- Joins two neighbouring AAA cells in series in a toy's battery bay; three per toy, 150,000 a year.
- Datum: where the bay's end wall meets its roof, midway between the two cells (mm).
- Cells: axes at ±5.5 and 5.35 below the roof; up to 10.5 across and 44.5 long. The end walls are 53.6 apart, with a contact at both.
- Two posts, 4.2 apart, stand 2.95 to 5.75 from the wall at each plus end; the contact must stay behind their front faces.
- Roof: 1.5 thick, with a slot 5.9 wide and 1.2 deep beside the wall. The contact is pushed up into it and must stay without screws.
- Lips on the wall hold a plate up to 20.7 wide and 0.35 thick.
- The battery door closes the bay 10.6 below the roof; the contact must stay clear of it.
- Current: 0.25 A running, 1.1 A at the start.
- Cells are changed often; dry indoor use.

One strip has to conduct, spring and fix itself, so it is stamped from 0.2 mm spring steel and nickel plated against corrosion at the cells.

The plate is 20.2 mm wide and slides behind the wall's lips. From its lower edge two leaves, 3.6 mm wide and 11 mm apart, fold back up toward the cells through 150 degrees, round a 1.2 mm inner radius. They fit between the posts, and their tips stand 5.3 mm off the wall, 0.4 mm behind the posts' front faces. With the longest cell each end has (53.6 − 44.5) / 2 = 4.55 mm, so a leaf is pressed in by about 0.8 mm.

At the top a lug passes through the roof's slot with a narrow claw on each side. The claws are 0.5 mm wide and cut free by 0.7 mm slits, so they bend inward on the way up. Then their barbs spread 0.4 mm past the slot's ends and catch above the roof.

The model, in FreeCAD:

```python
"""Link contact. The origin is the brief's datum; y points down from the roof, z from the end wall toward the cells."""

import FreeCAD as App
import Part
from FreeCAD import Vector
from math import atan2, cos, radians, sin, tan

THIN = 1.5
BARB = 0.4
CELL_PITCH = 11
STRIP, FOLD_R, FOLD_ANGLE, FOLD_AT, LEAF_W, LEAF_L = 0.2, 1.2, 150, 8.9, 3.6, 5.4  # each leaf is pressed in 0.3 to 0.8, by the shortest to the longest cell
LUG_W, LUG_L, CLAW_W, CLAW_SLIT, CLAW_ROOT, CONTACT_SLOT = 3.4, 5, 0.5, 0.7, 6, 5.9
PLATE_EDGE = 4.6
LINK_LEAVES = (-CELL_PITCH / 2, CELL_PITCH / 2)


def polar(r, angle, about=(0, 0)):
    return about[0] + r * cos(radians(angle)), about[1] + r * sin(radians(angle))


def contour(points):
    """The closed line through (x, y) or (x, y, corner radius)."""
    spots = [Vector(p[0], p[1], 0) for p in points]
    corners = []
    for point, before, spot, after in zip(points, spots[-1:] + spots, spots, spots[1:] + spots[:1]):
        if len(point) > 2:
            a, b = (spot - before).normalize(), (after - spot).normalize()
            turn = atan2(a.cross(b).z, a.dot(b))
            r = point[2]
            leg = r * tan(abs(turn) / 2)
            corners.append((spot - a * leg, spot + (b - a).normalize() * (r / cos(turn / 2) - r), spot + b * leg))
        else:
            corners.append((spot,))
    edges = []
    for corner, following in zip(corners, corners[1:] + corners[:1]):
        if len(corner) == 3:
            edges.append(Part.Arc(*corner).toShape())
        edges.append(Part.LineSegment(corner[-1], following[0]).toShape())
    return Part.Wire(edges)


def contact_outline(leaves, leaf_end):
    """A contact in the flat: solder lug, a barbed claw on each side of it, plate, and its leaves as far as leaf_end."""
    half, lug, shoulder, catch = leaves[-1] + PLATE_EDGE, LUG_W / 2, FOLD_AT - 1.5, -THIN - 0.2
    inner, outer = lug + CLAW_SLIT, lug + CLAW_SLIT + CLAW_W
    claw = [(inner, CLAW_ROOT, 0.2), (inner, catch - 2), (outer - 0.1, catch - 2), (CONTACT_SLOT / 2 + BARB, catch - 0.3), (CONTACT_SLOT / 2 + BARB, catch), (outer, catch), (outer, CLAW_ROOT, 0.2)]
    right = [(lug, -LUG_L, 0.6), (lug, CLAW_ROOT, 0.2), *claw, (outer + CLAW_SLIT, CLAW_ROOT, 0.2), (outer + CLAW_SLIT, 0), (half, 0, 0.3), (half, shoulder, 0.5)]
    fingers = [p for x in reversed(leaves) for p in ((x + LEAF_W / 2, shoulder, 0.3), (x + LEAF_W / 2, leaf_end), (x - LEAF_W / 2, leaf_end), (x - LEAF_W / 2, shoulder, 0.3))]
    return [*right, *fingers, *((-p[0], *p[1:]) for p in reversed(right))]


def folded_leaf(x):
    """The fold and the free end of the leaf that is centred on x."""
    centre, end = (FOLD_AT, STRIP + FOLD_R), FOLD_ANGLE - 90
    side = x - LEAF_W / 2
    inner, outer = (
        [Vector(side, *polar(r, angle, centre)) for angle in (-90, end - FOLD_ANGLE / 2, end)]
        for r in (FOLD_R, FOLD_R + STRIP)
    )
    tips = [Vector(side, *polar(LEAF_L, FOLD_ANGLE, polar(r, end, centre))) for r in (FOLD_R, FOLD_R + STRIP)]
    profile = Part.Wire([
        Part.Arc(*inner).toShape(),
        Part.LineSegment(inner[-1], tips[0]).toShape(),
        Part.LineSegment(tips[0], tips[1]).toShape(),
        Part.LineSegment(tips[1], outer[-1]).toShape(),
        Part.Arc(*reversed(outer)).toShape(),
        Part.LineSegment(outer[0], inner[0]).toShape(),
    ])
    return Part.Face(profile).extrude(Vector(LEAF_W, 0, 0))


LUG_HOLE_AT, LUG_HOLE_D = -3.2, 1.2
leaves = LINK_LEAVES

contact = Part.Face(contour(contact_outline(leaves, FOLD_AT))).extrude(Vector(0, 0, STRIP))
contact = contact.cut(Part.makeCylinder(LUG_HOLE_D / 2, STRIP, Vector(0, LUG_HOLE_AT, 0)))
contact = contact.multiFuse([folded_leaf(x) for x in leaves]).removeSplitter()

result = contact
Part.show(result)
```
